Needed: 20,000 pins a year that carry a finger's push through an air seal to the throttle valve of an air hammer.

Measure forward from the rear face of the brass bushing that guides the pin. The bushing's bore is 4.5 mm from there to 11.5 mm, with a 0.7 mm lead-in at the rear; ahead of that it opens to an 8.2 mm cup. A bought O-ring, 2.8 × 1 mm, seals the pin in the bore. The plastic button has a 3.97 mm hole, whose open end is at 21.5 mm and whose bottom is at 29 mm.

Behind the bushing is a 12.8 mm room at 6.3 bar. There the valve's stem ends in a ball of 3 mm diameter, whose front stands 1.9 mm behind the bushing at rest. The pin moves 5 mm back and pushes it with about 11 N, and the ball slides a little across the pin as it swings. Pressure must never blow the pin out.

The pin slides in brass and a steel ball rubs on its end, so I make it of 16MnCr5, case hardened 0.4 mm deep, with a ground shank.

The shank is 4.44 mm, 0.06 mm under the bore. The rear end is a flat head, 7 mm across and 1.2 mm thick. It can't pass the bushing, so it is both the rest stop and the guard against being blown out. It also gives the ball a face to slide on. At rest 0.7 mm of free travel remains, so the valve can close fully.

The O-ring's groove is 2.8 mm at its root and 1.3 mm wide. It lies 8.2 to 9.5 mm ahead of the bushing's rear face and moves to between 3.2 and 4.5 mm, always in the plain bore. The ring is squeezed by 15%.

Air pushes the pin home with the bore's 15.9 mm² × 0.63 = 10 N. The front 6.5 mm is 4 mm in diameter and knurled, to grip the button.

The model, in FreeCAD:

```python
"""Trigger pin.

Its front end is at z = 0 and z runs back, so the bushing's rear face is at z = 28.
Names in _X are distances back from the mouth of the hammer's housing; there that face is at 42.5.
"""

import FreeCAD as App
import Part
from FreeCAD import Vector

SLIP = 0.06
POCKET_X = 23
HUB_X = 21
PIN_X = 14.5
PIN_TIP_D = 4
GUIDE_L = 19.5
GUIDE_BORE = 4.5
PIN_D, PIN_SEAL_X, PIN_SEAL_D, PIN_SEAL_W, PIN_HEAD_D, PIN_HEAD_L = GUIDE_BORE - SLIP, 33, 2.8, 1.3, 7, 1.2

shank, head = HUB_X - PIN_X, POCKET_X + GUIDE_L - PIN_X

tip = Part.makeCylinder(PIN_TIP_D / 2, shank)
tip = tip.makeChamfer(0.4, [e for e in tip.Edges if e.CenterOfMass.z < 0.01])
pin = tip.multiFuse([
    Part.makeCylinder(PIN_D / 2, head - shank, Vector(0, 0, shank)),
    Part.makeCylinder(PIN_HEAD_D / 2, PIN_HEAD_L, Vector(0, 0, head)),
])

seal_pos = Vector(0, 0, PIN_SEAL_X - PIN_X)
seal_groove = Part.makeCylinder(PIN_HEAD_D / 2, PIN_SEAL_W, seal_pos).cut(
    Part.makeCylinder(PIN_SEAL_D / 2, PIN_SEAL_W, seal_pos)
)

result = pin.cut(seal_groove)
Part.show(result)
```
